The robot's face is two yellow flowers with a white light in each. Design the flower; we make two a year.

Datum: the front face of the LED's flange, looking forward along its axis. The LED is a standard 5 mm type with a flange of 5.8, and its dome ends 7.6 ahead of the datum. Behind the flower, a plastic socket holds a round stem in a bore of 8.6, from the datum to 2.0 ahead. The joint may be glued. The socket is 11 across, and the flower may spread out in front of it. The two eyes are 16.8 apart between centres, and their flowers must not touch.

Visitors push a finger against the rim with 15 N, from the front or from the side. The colour has to survive handling indoors.

Paint would wear off under fingers, so the colour is in the material: yellow acrylic rod. The bell is turned and bored first, then five petals are milled round it. Two a year need no mould.

The petals measure 14.5 across, which leaves at least 2.3 between the flowers. The cup is 7.5 long, so the LED's dome ends about level with its mouth. Inside, a 5.1 bore centres the LED for the first 2.4. From there the wall opens from 6.6 to a mouth of 10 and throws light forward. The notches between the petals still leave about 1.7 of wall just behind the mouth's rounded edge.

The stem is 8.4, with 0.1 all round for glue, and 2.2 long, so the bell stays clear of the socket's edge. Its end stands on the flange, and outside that on the socket's step, which takes a push from the front. A sideways push gives 15 × 5.5 = 83 N·mm where the stem leaves the socket, under 2 MPa.

CAD program (build123d, mm):

```python
"""Eye cup. A five-petalled bell; its stem fits a 5 mm (T-1 3/4) LED and stands on its flange at z = 0."""

from build123d import *

cup_d, cup_mouth, cup_floor_d, cup_bore, cup_edge_r = 14.5, 10, 6.6, 5.1, 0.8
cup_lobes = 5
lobe_r = 4.95
notch_r = 2
cup_l, cup_rim_t, cup_bell_r, cup_stem_d, cup_stem_l, cup_seat_l = 7.5, 1.3, 30, 8.4, 2.2, 2.4
UP = (0, 0, 1)
cup_rim = cup_d / 2 + 0.1  # as turned, before the petals are cut
cup_inside = [(cup_mouth / 2 + 0.4, cup_l), (cup_mouth / 2, cup_l - 0.4), (cup_floor_d / 2, cup_seat_l), (cup_bore / 2, cup_seat_l)]
cup_outside = [(cup_rim - cup_edge_r, cup_l), (cup_rim, cup_l - cup_edge_r), (cup_rim, cup_l - cup_rim_t), (cup_stem_d / 2, cup_stem_l), (cup_stem_d / 2, 0)]


def cup_petals():
    with BuildSketch() as petals:
        with PolarLocations(cup_d / 2 - lobe_r, cup_lobes):
            Circle(lobe_r)
        fillet(petals.vertices().filter_by(lambda v: Vector(v).length < cup_d / 2 - 0.5), notch_r)
    return petals.sketch


with BuildPart() as cup:
    with BuildSketch(Plane.XZ):
        with BuildLine():
            Polyline(cup_outside[0], *cup_inside, (cup_bore / 2, 0), cup_outside[4], cup_outside[3])
            RadiusArc(cup_outside[3], cup_outside[2], cup_bell_r)
            Line(cup_outside[2], cup_outside[1])
            RadiusArc(cup_outside[1], cup_outside[0], -cup_edge_r)
        make_face()
    revolve(axis=Axis.Z)
    extrude(cup_petals(), cup_l + 1, dir=UP, mode=Mode.INTERSECT)

result = cup.part
```
